Four M6 bolts clamp the laminated yokes of a transformer. If a bolt touches the core or the clamps, it can close an electrical turn around part of the flux and heat up. We need something round each bolt's shank that prevents this, 4,800 a year.

From the middle of the yoke outward, each half of the bolt passes 27 mm of core, a 2 mm steel clamp and a 2 mm insulating washer. All their holes are 8.2 mm. Steel washers under head and nut then bear on the insulating ones.

The bolt's clamping force must go through the core and not through your part. The voltage is below 1 V, but the hole's edges are punched steel laminations. The transformer is varnished after assembly.

Voltage hardly matters here; the wall must resist being cut by the edges of the laminations. Glass-epoxy tube does that better than a wrapped film or shrink sleeve, and it is sold in lengths, so the only work is sawing.

The tube is 8 mm outside with a 0.9 mm wall, which leaves a 6.2 mm bore. That gives 0.2 mm of play on the diameter both over the bolt and in the hole, enough to push it through a stacked core.

The stack between the steel washers measures 54 + 4 + 4 = 62 mm. I saw the sleeve to 61. It ends 0.5 mm short of each steel washer, so it never carries clamping force, and still reaches 1.5 mm into each insulating washer. No gap is left where the bolt could touch a clamp.

The part in build123d (millimetres):

```python
"""Bolt sleeve."""

from build123d import *

HEAVY = 2  # thickness of the core clamps
STACK = 54
YOKE_WASHER = (8.2, 18, 2)  # glass-epoxy, under head and nut of each yoke bolt: bore, outside and thickness
SLEEVE_D = 8
SLEEVE_WALL = 0.9
SLEEVE_L = STACK + 2 * (HEAVY + YOKE_WASHER[2]) - 1
CUT = Mode.SUBTRACT


def span(size, middle=0):
    return middle - size / 2, middle + size / 2


def boss(d, z, places=((0, 0),), mode=Mode.ADD):
    """Round bosses or bores along z."""
    with Locations(*[(x, y, sum(z) / 2) for x, y in places]):
        Cylinder(d / 2, abs(z[1] - z[0]), mode=mode)


with BuildPart() as sleeve:
    boss(SLEEVE_D, span(SLEEVE_L))
    boss(SLEEVE_D - 2 * SLEEVE_WALL, span(SLEEVE_L), mode=CUT)

result = sleeve.part
```
